Hollow shaft that a piston rod turns, to twist a robot's forearm. x is measured from the elbow axis.

- Two 20 x 32 x 7 mm bearings at x = 32 to 39 and 109 to 116; a 20 x 1.2 mm circlip keeps the first on.
- Inside, a 14.8 mm follower slides 58 mm, centred on x = 74. Two opposed 8 mm steel rollers on it reach from 6.2 to 9.2 mm off the axis. They must turn the shaft, and the ends of their travel stop the twist.
- A sleeve of 20.6 mm bore surrounds it between the bearings. Its two helical slots, of 130 mm lead, turn the follower by a second pair of rollers, further out on the same pin.
- Cylinder head on a face at x = 122: 16 mm recess, four M3 screws at ±11.8 mm on a square. Seen from the head, the rollers' common axis lies 30° clockwise from two sides of that square.
- An 8 mm rod runs in a 12 x 10 mm bush at that end.
- An encoder pinion, 40 teeth, module 0.5, lies 30 mm off the axis at x = 117.5 to 121.5.
- 3 N m. Two a year.

The rollers decide the material. Each presses its slot with 3 N m / (2 × 7.75 mm) = 194 N over 2.8 mm of wall, about 800 MPa of contact pressure. Mild steel would dent in time, so the shaft is 42CrMo4 with hardened, ground slot flanks.

It is turned first: 20 mm outside for the bearings, 15 mm bore for the follower. Two slots 8.04 mm wide then go straight through both walls in one cut, so they stay opposed. Their round ends are the twist's stops.

The flange serves three purposes. It seats the cylinder head, holds the M3 threads in its 5 mm thickness, and carries 80 hobbed teeth that drive the encoder, which saves a separate gear. A 2 mm pilot on its face centres the head. The bush sits beneath the flange, where the rod leaves.

The part in CadQuery (millimetres):

```python
"""Forearm guide."""

from math import acos, cos, hypot, pi, radians, sin, tan
import cadquery as cq

BEARINGS = {  # bore, inner ring, outside, width
    "6804": (20, 23.8, 32, 7)}
SLEEVE_START = 39
SLEEVE_END = 109
CAM_STROKE = 58
CAM_MIDDLE = (SLEEVE_START + SLEEVE_END) / 2
FORE_SLOTS = -30
GUIDE, GUIDE_BORE, GUIDE_START, GUIDE_SLOT = 20, 15, 29, 8.04
CLIP_GROOVE = 19
TWIST_MODULE = 0.5
FORE_TEETH = 80
TWIST_PLAY = 0.04
FLANGE_START = 117
HEAD_START = 122
FORE_TIES = 11.8  # tie screws on a square
BUSH, BUSH_LENGTH, PILOT = 12, 10, 16

TWIST_BEARINGS = (SLEEVE_START - BEARINGS["6804"][3], SLEEVE_END)
PILOT_END = HEAD_START + 2


def gear(workplane, module, teeth, play, pressure, tip=1, root=1.25):
    """Involute teeth, the first on +x."""
    pitch, slope = module * teeth / 2, radians(pressure)
    base, low, high = pitch * cos(slope), pitch - module * root, pitch + module * tip

    def flank(radius, tooth, side):
        roll = acos(min(base / radius, 1))
        half = (module * pi / 2 - play) / 2 / pitch + tan(slope) - slope - tan(roll) + roll
        angle = 2 * pi * tooth / teeth + side * half
        return radius * cos(angle), radius * sin(angle)

    middle = (max(low, base) + high) / 2
    profile = workplane.moveTo(*flank(low, 0, -1))
    for k in range(teeth):
        if k:
            profile = profile.lineTo(*flank(low, k, -1))
        profile = (
            profile.threePointArc(flank(middle, k, -1), flank(high, k, -1))
            .lineTo(*flank(high, k, 1))
            .threePointArc(flank(middle, k, 1), flank(low, k, 1))
        )
    return profile.close()


clip, shoulder = TWIST_BEARINGS[0], SLEEVE_END + BEARINGS["6804"][3]
guide_profile = [  # diameter, level
    (GUIDE_BORE, GUIDE_START), (GUIDE - 1, GUIDE_START), (GUIDE, GUIDE_START + 0.5),
    (GUIDE, clip - 1.3), (CLIP_GROOVE, clip - 1.3), (CLIP_GROOVE, clip), (GUIDE, clip),
    (GUIDE, shoulder), (GUIDE + 3.5, shoulder), (GUIDE + 3.5, HEAD_START), (PILOT - 0.03, HEAD_START),
    (PILOT - 0.03, PILOT_END - 0.3), (PILOT - 0.63, PILOT_END), (BUSH + 0.6, PILOT_END), (BUSH, PILOT_END - 0.3),
    (BUSH, PILOT_END - BUSH_LENGTH - 1), (GUIDE_BORE, PILOT_END - BUSH_LENGTH - 1)]

guide = (
    cq.Workplane("XY")
    .polyline([(level, d / 2) for d, level in guide_profile])
    .close()
    .revolve(360, (0, 0, 0), (1, 0, 0))
)

flange = (
    gear(cq.Workplane("YZ", origin=(FLANGE_START, 0, 0)), TWIST_MODULE, FORE_TEETH, play=TWIST_PLAY, pressure=20)
    .moveTo(0, 0)
    .circle(PILOT / 2)
    .extrude(HEAD_START - FLANGE_START)
)

# The slots' flanks are hardened and ground. Their ends stop the twist.
slots = (
    cq.Workplane("XY", origin=(CAM_MIDDLE, 0, 0))
    .slot2D(CAM_STROKE + GUIDE_SLOT, GUIDE_SLOT)
    .extrude(GUIDE, both=True)
)

ties = (
    cq.Workplane("YZ", origin=(FLANGE_START, 0, 0))
    .polarArray(hypot(FORE_TIES, FORE_TIES), 45 + 90 - FORE_SLOTS, 360, 4)
    .circle(3 / 2)
    .extrude(HEAD_START - FLANGE_START)
)

result = guide.union(flange).cut(slots).cut(ties)
```
